Two die-cast, nickel-plated half shells of an optical module meet at a seam, through which radio noise must not leak. One gasket lies along each side.
- Groove in the lower shell: 0.8 mm wide, 0.45 mm deep, 21.4 mm long, straight, with closed ends.
- The upper shell is flat there and closes the groove metal to metal.
- The gasket must join both shells electrically and stay springy at 0 to 70 °C.
- Squeeze: 15 to 30% of its height. It must not fill the groove, or the shells would stay apart.
- It is laid in by hand before the module is closed.
- Needed: 400,000 a year, two per module.

The groove's depth sets the height under load, so the free height follows from the squeeze. A round cord of 0.6 mm pressed to 0.45 mm gives 25%, inside the range asked. Its section is 0.28 mm² in a groove of 0.36 mm², about 79% full, so the rubber has room to spread and the shells still close on metal.

The material is silicone with a conductive nickel-graphite filler, which stays elastic over the whole temperature range. Extruded cord needs no mould and is simply cut to length. At 21 mm it leaves 0.2 mm free at each end of the groove, so a cut that is slightly long does not buckle the cord.

CAD program (CadQuery, mm):

```python
"""Gasket."""

import cadquery as cq

GASKET_L = 21
GASKET_D = 0.6

result = cq.Workplane("YZ").circle(GASKET_D / 2).extrude(GASKET_L)
```
